A robot's gripper carries sheet-metal parts on ledges and squeezes them from the sides with flat aluminium bars. Bare metal would slip and mark them, so each bar needs a facing.

- The bar's face is 116 × 55 mm, its lower edge 3.5 mm above the ledge.
- The claws that form the ledge stand at the bar's two ends, 2 mm in front of its face. Long parts must meet the facing, not the claws.
- Parts stand 20 to 45 mm high on the ledge.
- The two bars of a gripper share its 680 N, so each presses with 340 N, or with 100 N of the closing spring's 200 N when air fails.
- Four facings together must then still hold a 20 kg part against sliding along the bars.
- The facing may take up to 4 mm of the jaw's opening.
- Parts can be oily. Worn facings are replaced on the line.
- 8,000 a year.

Grip on oily steel calls for an oil-resistant rubber, so I choose NBR. With friction of 0.35, which has to be tested on oily parts, four pads at 100 N hold 4 × 100 × 0.35 = 140 N against the part's 196 N. That is 56 N too little: with a closing spring of 200 N, a 20 kg part can slide when air fails. So I ask the gripper's designer for a spring that gives 320 N with the jaws closed and rises by no more than 120 N over their 30 mm stroke. Each bar then presses with at least 160 N, and the pads hold 4 × 160 × 0.35 = 224 N. Until the grippers have that spring, the pads can't hold such a part without air.

The air has to open the jaws against up to 320 + 120 = 440 N. Of a gripper's 680 N, the air gives 680 - 200 = 480 N after friction, and as the rods run right through the pistons, it pushes as hard the other way. That leaves 40 N, so the spring can't be much stronger. Opening has to be tested with the new spring.

The pad is a flat 110 × 49 × 3 mm piece, stamped out on a steel-rule die and glued on. It stays 3 mm inside the bar's edges, which makes it harder for a passing part to catch and peel it, though its own edge still stands 3 mm proud of the bar. The 4 mm corners serve the same end.

Its lower edge then lies 6.5 mm above the ledge. The lowest part, 20 mm high, still meets 13.5 mm of rubber: 340 / (110 × 13.5) = 0.23 MPa at full pressure, or 0.31 MPa at the (480 + 440) / 2 = 460 N that air and the stronger spring give at most. A thickness of 3 mm puts the rubber 1 mm in front of the claws, evens out small errors in the part's edge within that 1 mm and leaves 1 mm of the allowed opening unused.

CAD program (build123d, mm):

```python
"""Jaw pad, drawn lying flat: x runs along the bar, y up and z away from it.

The origin is the middle of the bar's face, 31 mm above the ledge; the glued side is z = 0.
"""

import math
from build123d import *

GRIPPER = (116, 190, 56)
JAW_BAR = (GRIPPER[0], 55, 12)
JAW_PAD = (JAW_BAR[0] - 6, JAW_BAR[1] - 6, 3)


def rounded_outline(corners):
    """A closed outline through corners (u, v, radius)."""
    with BuildSketch() as outline:
        with BuildLine():
            Polyline(*[c[:2] for c in corners], close=True)
        make_face()
        for u, v, radius in corners:
            if radius:
                fillet(outline.vertices().sort_by_distance((u, v, 0))[0], radius)
    face = outline.face()
    return face if face.normal_at().Z > 0 else -face


def prism(face, on, start, end, mode=Mode.ADD, taper=0):
    """Extrudes a face along a plane's normal, from one height to another."""
    extrude(on.offset(start) * face, abs(end - start), on.z_dir * math.copysign(1, end - start), taper=taper, mode=mode)


def plate_outline(w, h, r=0, at=(0, 0)):
    return rounded_outline([(at[0] + u * w / 2, at[1] + v * h / 2, r) for u, v in ((1, 1), (-1, 1), (-1, -1), (1, -1))])


def rubber_pad(length, width, thickness):
    with BuildPart() as pad:
        prism(plate_outline(length, width, 4), Plane.XY, 0, thickness)
    return pad.part


result = rubber_pad(*JAW_PAD)
```
